A robot base rented out for rough use needs a top cover that closes the space between its body and its metal lid, 300 a year. Take the centre of the cover's lower rim as datum, x across and y along. There it meets the lower cover on an eight-sided outline 300 x 460 mm, corners cut 14 x 28. M4 x 12 screws enter from above at (0, ±222), (±142, 0) and (±138, ±208); each passes between two ribs 8.8 apart to a nut plate lying 4 to 6.5 below the rim. A metal ledge, 264 x 392 with R12 corners, has its top 33 up. On it lie the lid, 238 x 348 with R50 corners and its top 39 up, and two hinge blocks 38 wide at x = ±45, from y = 176 to 191, with R3 rear corners. Lid and payload rest on the ledge alone, so the cover sees only knocks, sun and rain.

With only knocks and weather to bear, the cover is moulded ASA with 3.5 mm walls. Every well, rib and opening lies along one direction, so the mould simply opens and shuts.

It rises 38 mm, which leaves the lid 1 mm proud. The ends slope in 32 mm and the sides 4.5. The opening leaves 2 mm round the lid and 0.5 round the hinge blocks. A lip round the lid's opening reaches down to the ledge and closes the gap under the deck. The hinge notches cut through it, and with no lip of their own the deck would hang 1.5 mm above the ledge there and let rain in past the blocks. So a lip 2.5 mm thick also runs round the back and sides of both notches, down to the ledge.

The screws are short, so their heads sit in 9 mm wells, 3.5 mm above the rim. A 12 mm screw then ends 8.5 below the rim, right through the nut plate. Spigots of 8.2 mm enter between the lower cover's ribs and locate the two halves. They are 2.5 long and stop 1.5 short of the nut plates, so that the screws clamp the rims together. Ribs 1.4 mm thick stiffen the sloping walls.

The side wall leans in over the wells at (±142, 0). Plain round wells would break out through it from 27 mm above the rim up to the deck, with feather edges that will not mould cleanly. So both are cut open to the side, as wide as the well, from 12 mm above the rim upward; the wall is still 2 mm thick there.

The part in build123d (millimetres):

```python
"""Upper shell."""

import functools
import math
from build123d import *

LID_TOP = 274
CREASE_Z = 235
UPPER_H = 38
WALL, INSIDE_R = 3.5, 1.5
DRAFT = 1
CREASE = (150, 230, 14)  # half width, half length, and the width that each corner loses
DECK = (145.5, 198, 16)  # the same at the top
CORNER_SLOPE = 2  # a corner loses twice as much length as width
SHELL_SCREW_INSET = 8
CORNER_SCREW = (138, 208)
SHELL_BORE_D, SHELL_BOSS_D, SHELL_SPIGOT_D, SHELL_SPIGOT_H, SHELL_SEAT = 9, 14, 8.2, 2.5, 3.5
SIDE_CUT_Z = 12  # from here up the side wells are open outward, as the side walls lean in over them
RIB_T, RIB_DEPTH, RIB_DRAFT = 1.4, 14, 0.6
SIDE_RIB_YS, END_RIB_XS = (-130, -65, 65, 130), (-95, -48, 48, 95)
LID_W, LID_L, LID_T, LID_R, LID_GAP = 238, 348, 6, 50, 2
LIP_T = 2.5
HINGE_X = 45
HINGE_Y = 171
HINGE_W = 38
HINGE_LEAF = 20
HINGE_BLOCK_PLAY = 0.5  # the hinges stand on metal blocks, in notches of the shell
LEDGE_TOP = LID_TOP - LID_T
CLEAR = {2: 2.4, 3: 3.4, 4: 4.5, 5: 5.5, 6: 6.6}  # clearance holes
ON = (Align.CENTER, Align.CENTER, Align.MIN)
UNDER = (Align.CENTER, Align.CENTER, Align.MAX)
SIDES = (-1, 1)


def tan(degrees):
    return math.tan(math.radians(degrees))


SHELL_SCREWS = [  # x, y, and the angle at which the nut plate points out of the shell
    *[(0, s * (CREASE[1] - SHELL_SCREW_INSET), 90 * s) for s in SIDES],
    *[(s * x, y, 90 - 90 * s) for s in SIDES for x, y in ((CREASE[0] - SHELL_SCREW_INSET, 0), (CORNER_SCREW[0], -CORNER_SCREW[1]), CORNER_SCREW)]]


def outline(points, plane=Plane.XY):
    """A sketch through points (u, v); a third number rounds that corner, or chamfers it if it is negative."""
    with BuildSketch(plane) as sketch:
        with BuildLine():
            Polyline(*[p[:2] for p in points], close=True)
        make_face()
        for u, v, size in (p for p in points if len(p) > 2 and p[2]):
            corner = sketch.vertices().sort_by_distance((u, v))[0]
            fillet(corner, size) if size > 0 else chamfer(corner, -size)
    return sketch.sketch


def both_sides(half):
    """Points on the +x side, and back along the other."""
    return [*half, *[(-p[0], *p[1:]) for p in half[::-1]]]


def faceted(plan, height, inset=0.0):
    """The eight-sided body from the crease to another plan at that height; with inset, its sides lie so far further in."""
    def corners(half_w, half_l, cut, z):
        quarter = [(half_w, half_l - CORNER_SLOPE * cut), (half_w - cut, half_l)]
        half = [(x, -y) for x, y in quarter[::-1]] + quarter
        return [Vector(s * x, s * y, z) for s in (1, -1) for x, y in half]
    near, far = corners(*CREASE, 0), corners(*plan, height)
    with BuildPart() as body:
        Box(2 * CREASE[0] + 10, 2 * CREASE[1] + 10, abs(height), align=ON if height > 0 else UNDER)
        for a, b, c in zip(near, near[1:] + near[:1], far):
            outward = ((b - a).cross(c - a) * height).normalized()
            split(bisect_by=Plane(a - outward * inset, z_dir=outward), keep=Keep.BOTTOM)
    return body.part


def opening_sketch(grow, z):
    with BuildSketch(Plane.XY.offset(z)) as opening:
        RectangleRounded(LID_W + 2 * grow, LID_L + 2 * grow, LID_R + grow)
    return opening.sketch


@functools.cache
def upper_skin():
    """All that shows of the upper shell, as one solid."""
    return faceted(DECK, UPPER_H)


def hinge_block_sketch(grow=0.0, plane=Plane.XY):
    """Under a hinge's body leaf, from the hinge's axis."""
    return outline(both_sides([(HINGE_W / 2 + grow, LID_L / 2 + LID_GAP - HINGE_Y - 2 * grow), (HINGE_W / 2 + grow, HINGE_LEAF + grow, 3 + grow)]), plane)


def upper_windows():
    """The lid's opening, the notches for the hinge blocks, and the sunk screw holes."""
    lip_z = LEDGE_TOP - CREASE_Z
    with BuildPart() as windows:
        extrude(opening_sketch(LID_GAP - (UPPER_H - lip_z) * tan(DRAFT), lip_z), UPPER_H - lip_z + 3, taper=-DRAFT)
        for x, y, _ in SHELL_SCREWS:
            with Locations((x, y, SHELL_SEAT)):
                Cone(SHELL_BORE_D / 2, SHELL_BORE_D / 2 + UPPER_H * tan(RIB_DRAFT), UPPER_H, align=ON)
                Cone(CLEAR[4] / 2, CLEAR[4] / 2 + 0.15, SHELL_SEAT + SHELL_SPIGOT_H, align=UNDER)
        for s in SIDES:
            extrude(hinge_block_sketch(HINGE_BLOCK_PLAY, Plane((s * HINGE_X, HINGE_Y, lip_z))), UPPER_H - lip_z + 3, dir=(0, 0, 1), taper=-DRAFT)
        with BuildSketch(Plane.XY.offset(SIDE_CUT_Z)):  # side cuts, from the middle of each side well outward
            with Locations(*[(s * CREASE[0], 0) for s in SIDES]):
                Rectangle(2 * SHELL_SCREW_INSET, SHELL_BORE_D)
        extrude(amount=UPPER_H - SIDE_CUT_Z + 3, taper=-RIB_DRAFT)
    return windows.part


def upper_room():
    """The room under the upper shell, between its lip, bosses and ribs."""
    lip_z, ceiling = LEDGE_TOP - CREASE_Z, UPPER_H - WALL
    with BuildPart() as room:
        add(faceted(DECK, UPPER_H, WALL))
        split(bisect_by=Plane.XY.offset(ceiling), keep=Keep.BOTTOM)
        fillet(room.edges().filter_by_position(Axis.Z, 1, UPPER_H), INSIDE_R)
        extrude(opening_sketch(LID_GAP + LIP_T, lip_z), ceiling - lip_z, taper=-DRAFT, mode=Mode.SUBTRACT)
        for s in SIDES:  # the lip runs on round the hinge notches
            extrude(hinge_block_sketch(HINGE_BLOCK_PLAY + LIP_T, Plane((s * HINGE_X, HINGE_Y, lip_z))), ceiling - lip_z, dir=(0, 0, 1), taper=-DRAFT, mode=Mode.SUBTRACT)
        with Locations(*[(x, y) for x, y, _ in SHELL_SCREWS]):
            Cone(SHELL_BOSS_D / 2, SHELL_BOSS_D / 2 + ceiling * tan(RIB_DRAFT), ceiling, align=ON, mode=Mode.SUBTRACT)
        with BuildSketch(Plane.XY.offset(2)):  # ribs
            with Locations(*[(s * CREASE[0], y) for s in SIDES for y in SIDE_RIB_YS]):
                Rectangle(2 * RIB_DEPTH, RIB_T)
            with Locations(*[(x, s * CREASE[1]) for s in SIDES for x in END_RIB_XS]):
                Rectangle(RIB_T, 2 * (CREASE[1] - DECK[1] - 4))
        extrude(amount=ceiling, taper=-RIB_DRAFT, mode=Mode.SUBTRACT)
    return room.part


def upper_spigots():
    """Under each screw: it enters between two ribs of the lower shell, and stays clear of the nut plate, so that the screw clamps the crease."""
    with BuildPart() as spigots:
        with Locations(*[(x, y) for x, y, _ in SHELL_SCREWS]):
            Cone(SHELL_SPIGOT_D / 2 - 0.2, SHELL_SPIGOT_D / 2, SHELL_SPIGOT_H, align=UNDER)
    return spigots.part


@functools.cache
def make_upper_shell():
    with BuildPart() as shell:
        add(upper_skin())
        add(upper_room(), mode=Mode.SUBTRACT)
        add(upper_spigots())
        add(upper_windows(), mode=Mode.SUBTRACT)
    return shell.part


result = make_upper_shell()
```
